This is the floor of a film carriage behind a mast, kept light; x runs back from the mast's front face and y from its centre line. A folded back frame stands on it at x 205, from y −58 to 335, its left flange ending at x 320; M8 screws hold uprights at (362, 128), (418, 48) and (426.5, 172.6), M6 screws hold idlers at (394, −45) and (445, 300), and 16 mm bushes sit at (485, 238) and (385, 305). A 16 mm spindle at (352, −195) carries a 16 kg reel, 10 mm pins slide at (222, −10), (262, 318), (484, 318) and (428, −44), an M12 x 1 switch sits at (345, 90), and an 8 mm latch pin enters at (468, −23). The latch belongs to a door of 1.5 mm sheet that turns 90° outward about the bush at (485, 238): shut, its outer face runs from (420, −60) through (466, −60) and (504, 15) to (504, 236); open, its hinged edge lies at x 487, from y 255.5 to 257; 300 a year.

The reel hangs 137 mm outside the back frame, so the plate runs out in a tongue there. The reel's 157 N gives 21.5 N m at the frame's edge. Counting only the 88 mm of tongue that lies over the flange, a 5 mm plate sees 59 MPa. S355 leaves a margin of six for knocks and braking, without more thickness.

The plate is laser-cut flat, welded to the frame and spindle, and powder-coated. The two bush holes are reamed, because they set the pivots' positions, and the switch's thread is cut in the plate. The sliding pins get 11 mm holes, so they move freely.

The tongue narrows toward the spindle, and its outer corners have radii of 30 to 60 mm. At its root they are only 10 and 2 mm, but even three times the 59 MPa would be 177 MPa, half of what S355 bears. A 95 x 155 mm window between the back frame and the uprights saves 0.6 kg where nothing is mounted.

CAD program (build123d, mm):

```python
"""Base plate."""

from math import acos, cos, radians, sin, tan
from build123d import *

X, Y, Z = Vector(1, 0, 0), Vector(0, 1, 0), Vector(0, 0, 1)
CUT = Mode.SUBTRACT
CLEAR = {3: 3.4, 4: 4.5, 5: 5.5, 6: 6.6, 8: 9, 10: 11, 12: 13, 16: 17.5}


def at(point, axis=Z, across=None):
    return Plane(origin=point, z_dir=axis, x_dir=across).location


def polar(radius, angle, centre=(0, 0)):
    return (centre[0] + radius * cos(radians(angle)), centre[1] + radius * sin(radians(angle)))


def spot(place, point=(0, 0, 0)):
    return (place * Pos(point)).position


def outline(axis, level, corners):
    """A sketch square to an axis, through corners in the other two coordinates. A third number rounds a corner."""
    k = "xyz".index(axis)
    points, turns = [Vector(*c[:k], level, *c[k:2]) for c in corners], []
    for a, b, c, corner in zip(points[-1:] + points, points, points[1:] + points[:1], corners):
        back, on, radius = (a - b).normalized(), (c - b).normalized(), sum(corner[2:])
        half = acos(max(back.dot(on), -1)) / 2
        turns.append([b + back * (radius / tan(half)), b + (back + on).normalized() * (radius / sin(half) - radius), b + on * (radius / tan(half))] if radius else [b])
    edges = []
    for turn, following in zip(turns, turns[1:] + turns[:1]):
        edges += [Edge.make_three_point_arc(*turn)] if len(turn) > 1 else []
        edges += [Edge.make_line(turn[-1], following[0])] if (turn[-1] - following[0]).length > 1e-6 else []
    return Face(Wire(edges))


def oblong(a0, a1, b0, b1, radius=0):
    return [(a0, b0, radius), (a1, b0, radius), (a1, b1, radius), (a0, b1, radius)]


def slab(axis, start, end, corners, mode=Mode.ADD):
    extrude(outline(axis, start, corners), end - start, dir=(X, Y, Z)["xyz".index(axis)], mode=mode)


def holes(diameter, points, axis, depth):
    with Locations([at(p, axis) for p in points]):
        Cylinder(diameter / 2, depth, align=(Align.CENTER, Align.CENTER, Align.MIN), mode=CUT)


SENSOR_D = 12
FRAME_X = 205
BASE_T = 5
SKIN_LEFT = -60
SKIN_REAR = 504
SKIN_CHAMFER = (466, 15)
DOOR_PIVOT = (485, 238)
PLATE_EDGE = [(410, SKIN_LEFT + 2, 10), (463, -55, 3), (500, 17, 10), (500, 253, 15), (485, 253), (485, 262), (500, 262, 2), (500, 335, 4), (FRAME_X, 335)]
TIE_POST = (362, 128)
MODULE = 2
SLOW_TEETH = 77
FAST_TEETH = 22
SLOW_AT, MOTOR_ANGLE = (418, 48), 126
MOTOR_AT = polar(MODULE * SLOW_TEETH, MOTOR_ANGLE, SLOW_AT)
FAST_AT = polar(MODULE * (SLOW_TEETH + FAST_TEETH) / 2, 0, MOTOR_AT)
DANCER_PIVOT = (385, 305)
DANCER_ARM = 55
DANCER_ANGLE = 255
IDLERS = [(394, -45), (445, 300), (384, 0), (399, 122), polar(DANCER_ARM, DANCER_ANGLE, DANCER_PIVOT)]
BUSH_D = 16
CHAMFER_WAY = Vector(SKIN_REAR - SKIN_CHAMFER[0], SKIN_CHAMFER[1] - SKIN_LEFT).normalized()
LATCH_FACE = at(Vector(SKIN_CHAMFER[0], SKIN_LEFT) + CHAMFER_WAY * 34, CHAMFER_WAY.cross(Z), CHAMFER_WAY)  # x across the door's slanted face, y up
LATCH_DEPTH = 15
LATCH_HOLE = 8.8
LATCH_BOLT = tuple(spot(LATCH_FACE, (0, 0, -LATCH_DEPTH)))[:2]
REEL_AT = (352, -195)
SPINDLE_D = 16
TRIP_PIN_D = 10
TRIP_PINS = [(222, -10), (262, 318), (484, 318), (428, -44)]
TRIP_SWITCH_AT = (345, 90)


def reel_tongue(inset=0):
    x, y = REEL_AT
    return [(232 + inset, SKIN_LEFT + 2 + inset, 10), (x - 36 + inset, y - 48 + inset, 30), (x + 44 - inset, y - 48 + inset, 36), (x + 62 - inset, -120, 60), (x + 62 - inset, inset - 55, 2)]


with BuildPart() as part:
    slab("z", 0, BASE_T, [(FRAME_X, SKIN_LEFT + 2), *reel_tongue(), *PLATE_EDGE[1:]])
    slab("z", 0, BASE_T, oblong(240, 335, 125, 280, 20), CUT)
    holes(CLEAR[8], [(*p, 0) for p in (TIE_POST, SLOW_AT, FAST_AT)], Z, BASE_T)
    holes(BUSH_D, [(*DOOR_PIVOT, 0), (*DANCER_PIVOT, 0)], Z, BASE_T)
    holes(CLEAR[6], [(*p, 0) for p in IDLERS[:2]], Z, BASE_T)
    holes(LATCH_HOLE, [(*LATCH_BOLT, 0)], Z, BASE_T)
    holes(SPINDLE_D + 0.3, [(*REEL_AT, 0)], Z, BASE_T)
    holes(TRIP_PIN_D + 1, [(*p, 0) for p in TRIP_PINS], Z, BASE_T)
    holes(SENSOR_D, [(*TRIP_SWITCH_AT, 0)], Z, BASE_T)

result = part.part
```
